Under a survey drone, a plate carries the laser scanner, and through it the camera, on soft hollow rubber balls. Datum: the plate's centre. The balls button into 9 mm holes, one at 86 mm aside and 118 mm fore or aft, and one at 64 and 108 mm, in all four corners; they hang from a fixed plate 13.5 mm above. The scanner hangs below by four M4 threads, 12 mm to either side, 15 mm ahead and 6 mm aft. A supply box hangs by two M3 threads, 62 mm to the right, 54 and 90 mm aft. The payload is 2.5 kg, and a hard landing triples its weight to 74 N. Burrs would cut the rubber. One is needed per aircraft, 100 a year.

The load hangs in the middle and is held near the corners, about 113 mm fore and aft, so the plate bends like a beam. Each end carries 37 N. Across the scanner's rear screw holes 63 mm of metal remain, under a moment of 37 × 107 = 3,960 N mm. In 2 mm sheet that is 3,960/(63 × 2²/6) = 94 MPa, easy for 7075-T6.

That leaves material to remove. The outline is 190 x 254 mm, narrowed to 164 mm at the waist. Sixteen windows with rounded corners leave a solid field round the scanner's four 4.5 mm holes and bands running out to the balls. A 10 mm bar follows the centreline.

Two 3.4 mm holes take the supply box. The laser cuts everything in one setting, and tumbling then smooths the 9 mm holes, so that their edges do not cut the balls' necks.

CAD program (CadQuery, mm):

```python
"""Cradle lattice."""

import cadquery as cq

SIDES = (1, -1)
M3_CLEAR = 3.4
M4_CLEAR = 4.5
PLATE_T = 2
CRADLE_HALF_X, CRADLE_HALF_Y, CRADLE_WAIST = 95, 127, 82
BALL_SPOTS = [(86, 118), (64, 108)]
BALL_NECK = 9
SCANNER_SCREWS = [(s * 12, y) for s in SIDES for y in (-15, 6)]
BOX_AT = (-62, 72)
BOX_SCREW_Y = 18


def quartered(points):
    return [(s * x, t * y) for x, y in points for t in (-1, 1) for s in SIDES]


def closed(half):
    """A whole outline from its half on +x."""
    return half + [(-x, y) for x, y in reversed(half) if x]


def shape(points, radius):
    """A polygon plate with rounded corners."""
    return cq.Workplane("XY").polyline(points).close().extrude(PLATE_T).edges("|Z").fillet(radius)


BOX_SCREWS = [(BOX_AT[0], BOX_AT[1] + s * BOX_SCREW_Y) for s in SIDES]


def cradle_blank():
    end = [(24, CRADLE_HALF_Y - 20), (48, CRADLE_HALF_Y), (CRADLE_HALF_X, CRADLE_HALF_Y), (CRADLE_HALF_X, 44), (CRADLE_WAIST, 24)]
    return (
        shape(closed([(x, -y) for x, y in end] + end[::-1]), 6)
        .faces(">Z").workplane(origin=(0, 0, 0))
        .pushPoints(quartered(BALL_SPOTS))
        .hole(BALL_NECK)
    )


def lattice(quarter):
    return [[(s * x, t * y) for x, y in window] for window in quarter for s in SIDES for t in SIDES]


windows = lattice([[(5, 30), (20, 30), (50, 70), (5, 70)], [(5, 78), (53, 78), (53, 112), (44, 112), (26, 98), (5, 98)],
                   [(26, 5), (72, 5), (72, 26), (82, 44), (54, 44), (26, 18)], [(70, 52), (87, 52), (87, 106), (76, 102), (70, 92)]])
plate = cradle_blank()
for window in windows:
    plate = plate.cut(shape(window, 2.5))

plate = (
    plate.faces(">Z").workplane(origin=(0, 0, 0))
    .pushPoints(SCANNER_SCREWS)
    .hole(M4_CLEAR)
    .faces(">Z").workplane(origin=(0, 0, 0))
    .pushPoints(BOX_SCREWS)
    .hole(M3_CLEAR)
)

result = plate
```
